The rear feet of a welded machine stand stick out behind the frame, and the anchor bolts pull on them. Design the stiffener between foot and frame.

Take the corner where the foot plate's top meets the frame's upright end face as datum. The foot plate is 12 mm thick, 96 mm wide and runs 87 mm out from that face. The end face is the 3 mm cap of a 75 mm square tube, flat from 1.5 to 73.5 mm up; the weld between tube and foot runs along the corner below it. An M16 anchor stands 47 mm out, on the plate's centre line, with a 30 mm washer; a socket must go over its nut. The stiffener's middle plane is 26 mm to one side of that line.

The anchor pulls with up to 3.7 kN. The piece is welded in and painted, at ankle height. One per rear foot makes two per stand and 2,000 a year.

The anchor's pull bends the foot by 3.7 kN × 47 mm = 174 N m at the frame. The 12 mm plate alone would see 174,000 / 2,304 = 76 MPa, so it would hold, but it would flex. An upright plate cures that cheaply: 6 mm thick and 62 mm high where it meets the frame, it has a second moment of area of 119,000 mm⁴ against 13,800 for the foot plate. By itself it would carry the moment at 174,000 / 3,844 = 45 MPa.

It is laser-cut from S235, which welds to the stand without preparation. Both welded edges are 62 mm long and end 70 mm from the datum, inside the 73.5 mm end face and the 87 mm foot. At 6 mm thick its near side is 23 mm from the anchor's axis, 8 mm clear of the washer. The outer corner is cut back by 22 mm and rounded 3 mm, so that no point stands out at ankle height.

The inner corner is cut off by 8 mm at 45°. A sharp one would ride on the weld between tube and foot: a bead that reaches 4 mm out along the foot would hold the plate 4 mm off the end face.

The model, in CadQuery:

```python
"""Gusset, drawn lying flat: the brief's datum, where its inner corner is cut off, is the origin; x runs out along the foot, y up the end face, z through the thickness."""

import cadquery as cq

GUSSET = 70
GUSSET_T = 6
WELD_ROOM = 8  # cut off the inner corner, over the weld between tube and foot

plate = (
    cq.Workplane("XY")
    .polyline([(0, WELD_ROOM), (WELD_ROOM, 0), (GUSSET, 0), (GUSSET, GUSSET - 22), (GUSSET - 22, GUSSET), (0, GUSSET)])
    .close()
    .extrude(GUSSET_T)
    .edges("|Z")
    .edges(">(1, 1, 0)")
    .fillet(3)
)

result = plate
```
